- Carries a lifting head from a wrist, hanging it 150 mm to the side of the wrist's axis.
- Datum: the floor of the wrist spindle's socket, which opens upward and is 4 mm deep.
- The head spindle's socket also opens upward. Its floor is 31 mm below the datum, and it is 12 mm deep. Both sockets are bored to suit the hook, and the joint is permanent.
- Four air tubes, three of 4 mm and one of 6 mm, run along the outside of the hook. They must not be bent tighter than 30 mm.
- Worst load: 109 N·m bending at the wrist, with a 25 kg load held on its side.
- Operators grab it, so no sharp edges.
- Sixty a year.

Both sockets open upward, so the hook has to rise from one and come down into the other. One round bar with two bends does that without a joint in the middle.

Solid 20 mm bar has a section modulus of 785 mm³, so 109 N·m give 139 MPa at the wrist. S355 has a factor of about 2.5 there and welds well into the spindles, which matters because the full moment passes through a weld. A tube of the same size would be weaker just where it is joined. The same moment reaches the first bend, where the curve raises the stress on the inside by a third, to 185 MPa. That is the highest in the hook, and S355 still has a factor of about 1.9.

The bends have a 30 mm centre radius, one and a half diameters, which solid bar takes. Tubes on the outside then run at about 40 mm, wider than their limit. The straight parts are 61, 90 and 92 mm long, so the bender's jaw has at least three diameters to grip.

The bar is round all over, so hands and tubes meet no edge.

The model, in FreeCAD:

```python
"""Hook. The z axis is the wrist's axis; the datum, the floor of the wrist spindle's socket, is at z = 28."""

import math

import FreeCAD as App
import Part
from FreeCAD import Vector

WRIST_COLLAR_Z = (22, 32)
HOOK_L, HOOK_D, HOOK_R, HOOK_TOP = 150, 20, 30, 119
HOOK_SOCKETS = (4, 12)
HEAD_Z = -28
SLEEVE_Z = (17, 37)
HOOK_ENDS = (WRIST_COLLAR_Z[1] - HOOK_SOCKETS[0], HEAD_Z + SLEEVE_Z[1] - HOOK_SOCKETS[1])

bend_z = HOOK_TOP - HOOK_R
bend_mid = HOOK_R * (1 - math.sqrt(0.5))  # from the corner's sides to the middle of the arc

p1 = Vector(0, 0, HOOK_ENDS[0])
p2 = Vector(0, 0, bend_z)
p3 = Vector(HOOK_R, 0, HOOK_TOP)
p4 = Vector(HOOK_L - HOOK_R, 0, HOOK_TOP)
p5 = Vector(HOOK_L, 0, bend_z)
p6 = Vector(HOOK_L, 0, HOOK_ENDS[1])

path = Part.Wire([
    Part.LineSegment(p1, p2).toShape(),
    Part.Arc(p2, Vector(bend_mid, 0, HOOK_TOP - bend_mid), p3).toShape(),
    Part.LineSegment(p3, p4).toShape(),
    Part.Arc(p4, Vector(HOOK_L - bend_mid, 0, HOOK_TOP - bend_mid), p5).toShape(),
    Part.LineSegment(p5, p6).toShape(),
])
profile = Part.Wire([Part.makeCircle(HOOK_D / 2, p1)])
hook = path.makePipeShell([profile], True, False)

result = hook
Part.show(result)
```
